The end of a surgical robot's tool holds a guide bush, through which the surgeon passes a needle. Design the holder. The needle's axis is z and the tool's axis is x; they cross at the origin.

The bush has a 17.97 mm body and a 25 mm flange that rests on your piece at z = 7. It is changed by hand, with an M4 thumb screw and no tools, and may not rattle.

The tool's shank ends at x = -41 in the floor of a slot, 14.04 mm wide in z and 3 mm deep. From that floor an M6 screw stands out 13 mm on the x axis, and a 2.5 mm pin stands out 5 mm at y = -5.4. The needle side brings 50 N along -z, which presses the flange onto your piece. Except toward the shank, stay within 25 mm of the needle's axis, so that the surgeon sees past. Steam at 134 °C, many times. 60 a year.

Steam and hand use call for stainless, and 303 mills well. The outline is flat, so it comes from 14 mm bar: a 40 mm round with a 16 mm wide tang that fits the shank's slot, an M6 thread in its end and a reamed hole for the pin.

The flange takes the 50 N, so the clamp only has to stop rattle. A 0.5 mm slit beside the centre frees one side of the round as a jaw. It hangs on a web 1.2 mm thick, drawn out by a curved slot 4 mm wide, so that it bends and springs back. The thumb screw crosses the slit 14 mm from the needle's axis, on the side away from the web. If someone tightens it without the bush, the slit closes and stops the jaw.

The thumb screw enters from the shank's side. From the other side its knob would reach 35 mm from the needle's axis and miss the 25 mm limit. Its seat is at x = -12, with a 4.5 mm clearance hole from there to the slit and the M4 thread through the jaw. The 8 mm knob lies toward the shank, 2 mm clear of the tang's side and open to the fingers on its other sides. The thumb screw's designer is asked for a shank 24 mm long instead of 18: it fills about 8 mm of the jaw's thread, where 18 mm would fill only 2.

At the tang, 50 N × 41 mm over about 520 mm³ is 4 MPa.

CAD program (FreeCAD, mm):

```python
"""Guide head. The jaw hangs on a long, thin web, and 250 N at the thumb screw hold the bush with 170 N. With the bush out, the slit shuts before the web yields, and is the jaw's stop."""

import math
import FreeCAD as App
import Part
from FreeCAD import Vector

SLIDE_FIT = 0.02
COLLAR_LENGTH = 12
ADAPTER_LENGTH = 42
SHANK_PIN = (2.5, 10)
SHANK_PIN_AT = (-5.4, 0)
SHANK_LENGTH = 58
TANG_DEPTH = 3
GUIDE_REACH = 150
HEAD_D = 40
HEAD_THICK = 14
TANG_WIDTH = 16
BUSH_D = 18
CLAMP_OFFSET, CLAMP_SEAT, SLIT, SLIT_AT = 14, -12, 0.5, 3  # the thumb screw enters from the shank's side, to keep its knob out of the surgeon's view
HINGE_SLOT, HINGE_WEB, HINGE_ARC = 4, 1.2, 22  # the slit's end is drawn out along the rim, for a web that springs back
PITCH = {2: 0.4, 3: 0.5, 4: 0.7, 5: 0.8, 6: 1, 8: 1.25, 12: 1.75}
CLEAR = {2: 2.4, 3: 3.4, 4: 4.5, 5: 5.5, 6: 6.6, 8: 9, 12: 13}


def polar(r, angle):
    return Vector(r * math.cos(math.radians(angle)), r * math.sin(math.radians(angle)), 0)


def rod(d, x0, x1, y):
    """A cylinder along x, at mid thickness."""
    return Part.makeCylinder(d / 2, x1 - x0, Vector(x0, y, 0), Vector(1, 0, 0))


def tapped_hole(d, depth, x):
    """A blind thread from x along +x, and its core hole two pitches deeper."""
    core, end = (d - PITCH[d]) / 2, depth + 2 * PITCH[d]
    tip = Part.makeCone(core, 0, core * 0.364, Vector(x + end, 0, 0), Vector(1, 0, 0))
    return [rod(d, x, x + depth, 0), rod(2 * core, x, x + end, 0), tip]


def arc(a, b, c):
    return Part.Arc(a, b, c).toShape()


def line(a, b):
    return Part.LineSegment(a, b).toShape()


def plate(edges, thick):
    """A closed outline in XY, extruded to both sides."""
    face = Part.Face(Part.Wire(edges))
    face.translate(Vector(0, 0, -thick / 2))
    return face.extrude(Vector(0, 0, thick))


SHANK_PIN_DEPTH = SHANK_PIN[1] / 2 + 1
TANG_LENGTH = GUIDE_REACH - COLLAR_LENGTH - ADAPTER_LENGTH - SHANK_LENGTH + TANG_DEPTH
HINGE_R = HEAD_D / 2 - HINGE_WEB - HINGE_SLOT / 2
HINGE_ANGLE = -math.degrees(math.acos(SLIT_AT / HINGE_R))
HINGE_ENDS, HINGE_Y = [HINGE_ANGLE + s * HINGE_ARC / 2 for s in (-1, 1)], polar(HINGE_R, HINGE_ANGLE).y


def guide_head(fillet=4):
    """x runs along the tool, the bore along z."""
    r, w = HEAD_D / 2, TANG_WIDTH / 2
    # the fillet's centre, and its ends on the tang and on the head
    centre = Vector(-math.sqrt((r + fillet) ** 2 - (w + fillet) ** 2), w + fillet, 0)
    on_tang = Vector(centre.x, w, 0)
    on_head = centre * (r / (r + fillet))
    middle = centre + ((on_tang - centre) + (on_head - centre)).normalize() * fillet
    corner = Vector(-TANG_LENGTH, w, 0)

    def low(p):
        return Vector(p.x, -p.y, 0)

    return plate([
        line(low(corner), low(on_tang)),
        arc(low(on_tang), low(middle), low(on_head)),
        arc(low(on_head), Vector(r, 0, 0), on_head),
        arc(on_head, middle, on_tang),
        line(on_tang, corner),
        line(corner, low(corner)),
    ], HEAD_THICK)


def curved_slot(radius, start, end, width):
    inner, outer, mid = radius - width / 2, radius + width / 2, (start + end) / 2
    return plate([
        arc(polar(outer, start), polar(outer, mid), polar(outer, end)),
        arc(polar(outer, end), polar(radius, end) + polar(width / 2, end + 90), polar(inner, end)),
        arc(polar(inner, end), polar(inner, mid), polar(inner, start)),
        arc(polar(inner, start), polar(radius, start) + polar(width / 2, start - 90), polar(outer, start)),
    ], 2 * HEAD_THICK)


def hinge_slot():
    return curved_slot(HINGE_R, *HINGE_ENDS, HINGE_SLOT)


cuts = [
    Part.makeCylinder(BUSH_D / 2, 2 * HEAD_THICK, Vector(0, 0, -HEAD_THICK)),
    hinge_slot(),
    rod(SHANK_PIN[0] + SLIDE_FIT, -TANG_LENGTH, -TANG_LENGTH + SHANK_PIN_DEPTH, SHANK_PIN_AT[0]),
    Part.makeBox(SLIT, HEAD_D, 2 * HEAD_THICK, Vector(SLIT_AT - SLIT / 2, HINGE_Y, -HEAD_THICK)),
    rod(7, CLAMP_SEAT - 10, CLAMP_SEAT, CLAMP_OFFSET),
    rod(CLEAR[4], CLAMP_SEAT, SLIT_AT, CLAMP_OFFSET),
    rod(4, SLIT_AT, HEAD_D, CLAMP_OFFSET),
    *tapped_hole(6, 14.5, -TANG_LENGTH),
]

part = guide_head()
for tool in cuts:
    part = part.cut(tool)

result = part.removeSplitter()
Part.show(result)
```
